Three insulating braces carry the copper bars across a switchgear cabinet. Design the upright that holds their ends. One part serves left and right, 300 a year.

Dimensions run from the cabinet's middle, front face and underside.

- It stands between side rails, from 76 to 2210 mm up. Their outer faces are 562 mm out; the side panels' folds reach in to 566 mm.
- Braces bear on its front, 1060 mm back, with M10 bolts 539 mm out at heights 802, 1242 and 1450 mm.
- On the same line, arresters hang by M10 studs at 722 and 1370 mm (left side), and a cable clip needs M6 at 1090 mm (right side).
- An earth bar bolts to its rear, 1136 mm back: M10, 539 mm out, 200 mm up.
- A wire trough is welded to its inner edge, 524 mm out.

Nuts go on from the cabinet's middle. In a short circuit allow 4.4 kN, up or down, at a brace bolt; this estimate is still to be tested.

The faces for braces and earth bar are 76 mm apart, so I fold a channel 76 mm wide from 3 mm S235. It is 2134 mm long, to fit between the rails. Its web lies outside, in line with the rails, and its open side faces the cabinet's middle, where a hand can place the nuts. The 38 mm flanges end where the trough is welded on.

The left post is the right one turned half round, which makes its front flange the rear one. Every hole therefore goes through both flanges: six of 11 mm for M10, and one tapped M6, which gets three turns in the sheet. More than half the holes stay idle, but there is only one part to make and stock.

At a brace bolt the fault bears on 10 × 3 mm of flange: 4400 / 30 = 147 MPa, below the steel's 235 MPa yield.

The part in CadQuery (millimetres):

```python
"""Brace post, drawn as the right one: x runs from its outer face, y from the middle of its depth and z from the cabinet's underside."""

import cadquery as cq

HEIGHT = 2286
FRAME_T = 3
RAIL_X = 562
RAIL_H = 76
RAIL_TOP = 38
INNER_POST_D, INNER_BOLT_X = 76, 539
RISER_CLAMP_Z = 1090
NORMAL_Z = 1363
EMERGENCY_Z = 950
FIXED_Z = 76
COMB_BOLT_Z = -31
BUS_T = 16
SOURCE_RISE, LOAD_TOP = 72, 1303
BUS_LEVELS = (NORMAL_Z + FIXED_Z + SOURCE_RISE - BUS_T, LOAD_TOP - BUS_T, EMERGENCY_Z + COMB_BOLT_Z - SOURCE_RISE)  # undersides
BRACE_BOLT_DROP = 45
ARRESTER_DROP = 125
GROUND_Z = 200


def holes(d, centres):
    """Drills for both flanges, along Y; the centres are (x, z)."""
    return cq.Workplane("XZ").pushPoints(centres).circle(d / 2).extrude(INNER_POST_D, both=True)


ARRESTER_Z = [level - ARRESTER_DROP for level in BUS_LEVELS[::2]]


def bar(width, depth, r):
    """A bar from the open side of the post, with its two corners towards +x rounded."""
    return (
        cq.Workplane("XY", origin=(-RAIL_TOP, 0, RAIL_H))
        .box(width, depth, HEIGHT - 2 * RAIL_H, centered=(False, True, False))
        .edges("|Z and >X")
        .fillet(r)
    )


def inner_post():
    """A folded channel; the inside radius is FRAME_T."""
    outside = bar(RAIL_TOP, INNER_POST_D, 2 * FRAME_T)
    inside = bar(RAIL_TOP - FRAME_T, INNER_POST_D - 2 * FRAME_T, FRAME_T)
    return outside.cut(inside)


bolt_x = INNER_BOLT_X - RAIL_X

result = (
    inner_post()
    .cut(holes(11, [(bolt_x, z) for z in (GROUND_Z, *ARRESTER_Z, *(level - BRACE_BOLT_DROP for level in BUS_LEVELS))]))
    .cut(holes(6, [(bolt_x, RISER_CLAMP_Z)]))
)
```
